This housing carries the right-angle drive of a hand-held air grinder. Datum: the crossing of the spindle axis (x, disc toward -x) and the motor axis (z, grip toward -z).

- Grip joint: z = -23.05. The motor's 34.97 mm end plate stands 3.05 mm into the head and locates it. Four M5 screws at x ±13.5, y ±20; spring washers 9.2 mm across.
- Spindle bearings: 35 x 11 mm, outer face at x = -34.5; 17 x 6 mm, from x = 14 to 20.
- The spindle enters from the disc side with a 30 mm gear, which meets a 19 mm pinion on the motor's shaft.
- Guard and bearing retainer: four M4 screws on a 43 mm circle at x = -34.5, at 45 degrees to y and z.
- Side handle: M8 stud, 12 mm long, along y at z = -5.5, seating at y = -34 on a 17 mm flange. It takes 200 N along x, 46 mm beyond that seat.
- Grease must be refillable from outside.

Oil, grit and knocks. Keep it light. 20,000 a year.

Low mass, an irregular hollow shape and 20,000 a year point to die-cast A380 aluminium, bored, drilled and tapped where parts fit, then polished.

One core forms the gear case from the disc side and another the pinion's room from the joint. Both bearing seats are bored from the disc side: 34.98 mm, to grip the large ring, and 17 mm for the small one. A 35 mm recess, 3.05 mm deep, takes the motor's end plate.

The nose is 51 mm across, which leaves about 2 mm of metal on either side of each M4 thread. The grip screws sit in 10 mm recesses, the front pair higher than the rear.

The handle's boss is 19 mm across; its rounded edge leaves a 17 mm flat for the flange. At the seat the load is 200 × 46 = 9,200 N·mm, about 20 MPa across that flat, less its hole. Its M8 hole is blind, 14 mm deep, so grease stays in. A second M8 hole opposite opens into the gear case for refilling.

The part in CadQuery (millimetres):

```python
"""Head."""

from math import acos, atan2, cos, degrees, hypot, radians, sin, tan
import cadquery as cq

STOCK = 0.5  # on cast faces that are machined
HEAD_PRESS = 0.02
DRAFT = 3
B6202 = (15, 35, 11)
B606 = (6, 17, 6)
MAIN_SEAT, SMALL_SEAT = B6202[1] - HEAD_PRESS, B606[1]  # the small bearing floats in an H7 seat
LEAD_IN, LEAD_ANGLE = 0.3, 30  # at the mouths of the motor's recess and the large bearing's seat
BODY_TOP = 140.5
FLARE_R, LOBE_R, SCREW_X, SCREW_Y = 25, 4.7, 13.5, 20
MOTOR_D = 35
MOTOR_Z = 82
HEAD_SCREWS = [(x, y) for x in (-SCREW_X, SCREW_X) for y in (-SCREW_Y, SCREW_Y)]
MOTOR_L = 42
PLATE_T = 10
CYLINDER_Z = MOTOR_Z + PLATE_T
MOTOR_TOP = CYLINDER_Z + MOTOR_L + PLATE_T
AXIS_Z = 164
JOINT_GAP = 0.45
JOINT = BODY_TOP + JOINT_GAP - AXIS_Z
NOSE, NOSE_R, HEAD_BACK = 34.5, 25.5, 26
FRONT_SEAT, REAR_SEAT, RECESS_D, SCREW_HOLE_D = 8, -2.5, 10, 5.3
BOSS_Z, BOSS_D, STUD_D = -5.5, 19, 8
BOSS_Y, BOSS_TAP_DEPTH, GREASE_Y = 34, 14, 29  # the handle's hole is blind; the far one is the grease port
TAIL_BEARING, GUARD_PCD, GUARD_TAP_DEPTH = 14, 43, 9.5


def polar(r, angle):
    return r * cos(radians(angle)), r * sin(radians(angle))


def outline(points):
    """A face through (u, v) corners; a third number rounds that corner."""
    sketch = cq.Sketch().polygon([p[:2] for p in points + points[:1]])
    for u, v, radius in (p for p in points if len(p) == 3):
        sketch = sketch.vertices(cq.selectors.NearestToPointSelector((u, v, 0))).fillet(radius).reset()
    return sketch


def turned(profile):
    """An (r, z) outline revolved about z."""
    return cq.Workplane("XZ").placeSketch(outline(profile)).revolve(360, (0, 0, 0), (0, 1, 0))


def steps(start, *lengths):
    """The profile of a stepped bore: from start, each (diameter, end) in turn."""
    points = [(0, start)]
    for d, end in lengths:
        points += [(d / 2, points[-1][1]), (d / 2, end)]
    return points + [(0, points[-1][1])]


def lead_in(d, z, way):
    """The chamfer that lets a bearing or the motor into a bore."""
    end = z + way * LEAD_IN / tan(radians(LEAD_ANGLE))
    return turned([(0, z), (d / 2 + LEAD_IN, z), (d / 2, end), (0, end)])


def lobed(r, z):
    """The joint's outline at z: a circle with four screw bosses, drafted from the parting."""
    blend = 2.5
    reach = r + blend  # from the axis to the centres of the blends
    nx, ny = polar(1, DRAFT)  # square to a lobe's drafted flank

    # the blend between the circle and the flank
    flank = SCREW_X * nx + SCREW_Y * ny + LOBE_R
    angle = DRAFT + degrees(acos((flank + blend) / reach))
    ax, ay = polar(r, angle)
    bx, by = polar(reach, angle)
    bx, by = bx - blend * nx, by - blend * ny
    cx, cy = SCREW_X + LOBE_R * nx, SCREW_Y + LOBE_R * ny

    # the blend between the lobe's round end and the circle
    d, span = hypot(SCREW_X, SCREW_Y), LOBE_R + blend
    angle = degrees(atan2(SCREW_Y, SCREW_X) + acos((reach**2 + d**2 - span**2) / (2 * reach * d)))
    ex, ey = polar(r, angle)
    px, py = polar(reach, angle)
    dx = SCREW_X + (px - SCREW_X) * LOBE_R / span
    dy = SCREW_Y + (py - SCREW_Y) * LOBE_R / span

    wire = cq.Workplane(origin=(0, 0, z)).moveTo(bx, by)
    for s in (1, -1):  # each half turn holds two lobes
        wire = wire.lineTo(s * cx, s * cy)
        for x, y in ((dx, dy), (ex, ey), (-ex, ey), (-dx, dy), (-cx, cy)):
            wire = wire.tangentArcPoint((s * x, s * y), relative=False)
        wire = wire.lineTo(-s * bx, s * by)
        for x, y in ((-ax, ay), (-ax, -ay), (-bx, -by)):
            wire = wire.tangentArcPoint((s * x, s * y), relative=False)
    return wire.close().val()


def along_x(body):
    """Lay a body turned about z along the x axis."""
    return body.rotate((0, 0, 0), (0, 1, 0), 90)


def along_boss(body):
    """Lay a body turned about z along the handle's boss, its top towards -y."""
    return body.rotate((0, 0, 0), (1, 0, 0), 90).translate((0, 0, BOSS_Z))


GUARD_SCREWS = [polar(GUARD_PCD / 2, 45 + 90 * k) for k in range(4)]


def core_pin(d, start, end):
    """A drafted pin of the die, d across where it enters."""
    return turned([(0, start), (d / 2, start), (d / 2 - 0.02 * abs(end - start), end), (0, end)])


def head_cores():
    """What the die's two slides leave hollow: the gear case; the pinion's room, leads for the screws and pockets that keep the walls even."""
    nose, seat, end = -NOSE - STOCK, B6202[2] - NOSE - STOCK, TAIL_BEARING + B606[2]
    funnel = [(SMALL_SEAT / 2 + 1, TAIL_BEARING - 2), (SMALL_SEAT / 2 - 0.3, TAIL_BEARING)]  # leads the small bearing into its seat
    case = turned([(0, nose), (17.2, nose), (16.7, seat), (15.9, seat), (15.4, -7), (14.8, 5), (13, TAIL_BEARING - 2, 1.5), *funnel,
                   (SMALL_SEAT / 2 - 0.7, end), (6.5, end), (6, end + 2, 1), (0, end + 2)])
    joint, step = JOINT - STOCK, MOTOR_TOP - AXIS_Z - STOCK
    room = turned([(0, joint), (17.1, joint), (16.8, step), (15.5, step), (13.4, -5), (0, -5)])
    leads = [core_pin(SCREW_HOLE_D - 0.4, joint, JOINT + 18).translate((x, y, 0)) for x, y in HEAD_SCREWS]
    pockets = [core_pin(3.6, joint, JOINT + depth).translate((*polar(21.2, side * angle), 0))
               for angle, depth in ((20, 13), (75, 11), (105, 11), (145, 8)) for side in (1, -1)]
    return [along_x(case), room, *leads, *pockets]


def head_casting():
    nose, joint, top = -NOSE - STOCK, JOINT - STOCK, REAR_SEAT + 2
    sections = [lobed(r, z) for z, r in ((joint, FLARE_R), (JOINT + 10, FLARE_R - 0.6), (top, FLARE_R - 2.5))]
    casting = cq.Workplane(obj=cq.Solid.makeLoft(sections))

    # draft on the rear screws' seats
    seats = (
        cq.Workplane("YZ")
        .polyline([(-30, top - 1.8), (0, top - 0.3), (30, top - 1.8), (30, top + 1), (-30, top + 1)])
        .close()
        .extrude(30, both=True)
    )
    barrel = turned([(0, nose), (NOSE_R, nose), (NOSE_R, -14, 40), (15.6, HEAD_BACK - 1, 7), (1.5, HEAD_BACK), (0, HEAD_BACK)])
    above_joint = cq.Workplane(origin=(0, 0, joint)).box(100, 100, 100, centered=(True, True, False))
    casting = casting.cut(seats).union(along_x(barrel)).intersect(above_joint)

    # the handle's boss
    boss = turned([(0, -GREASE_Y), (BOSS_D / 2, -GREASE_Y, 1), (BOSS_D / 2 + 2, 0), (BOSS_D / 2, BOSS_Y, 1), (0, BOSS_Y)])
    casting = (
        casting.union(along_boss(boss))
        .cut(along_boss(core_pin(6.5, BOSS_Y, BOSS_Y - BOSS_TAP_DEPTH - 1.5)))
        .cut(along_boss(core_pin(6.5, -GREASE_Y, -10)))
    )
    for core in head_cores():
        casting = casting.cut(core)
    return casting


# the joint and the nose are faced
machined = cq.Workplane(origin=(-NOSE, 0, JOINT)).box(100, 100, 100, centered=(False, True, False))
head = head_casting().intersect(machined)

head = head.cut(turned(steps(JOINT, (MOTOR_D, MOTOR_TOP - AXIS_Z)))).cut(lead_in(MOTOR_D, JOINT, 1))

head = head.cut(along_x(turned(steps(-NOSE, (MAIN_SEAT, B6202[2] - NOSE), (SMALL_SEAT, TAIL_BEARING + B606[2] + STOCK)))))
head = head.cut(along_x(lead_in(MAIN_SEAT, -NOSE, 1)))
guard_hole = turned(steps(-NOSE, (4, GUARD_TAP_DEPTH - NOSE), (3.3, GUARD_TAP_DEPTH + 1.5 - NOSE)))
for x, y in GUARD_SCREWS:
    head = head.cut(along_x(guard_hole.translate((x, y, 0))))

for x, y in HEAD_SCREWS:
    screw_hole = turned(steps(NOSE_R, (RECESS_D, FRONT_SEAT if x < 0 else REAR_SEAT), (SCREW_HOLE_D, JOINT)))
    head = head.cut(screw_hole.translate((x, y, 0)))

head = head.cut(along_boss(turned(steps(BOSS_Y, (STUD_D, BOSS_Y - BOSS_TAP_DEPTH), (6.8, BOSS_Y - BOSS_TAP_DEPTH - 2)))))
head = head.cut(along_boss(turned(steps(-GREASE_Y, (STUD_D, 0)))))

result = head
```
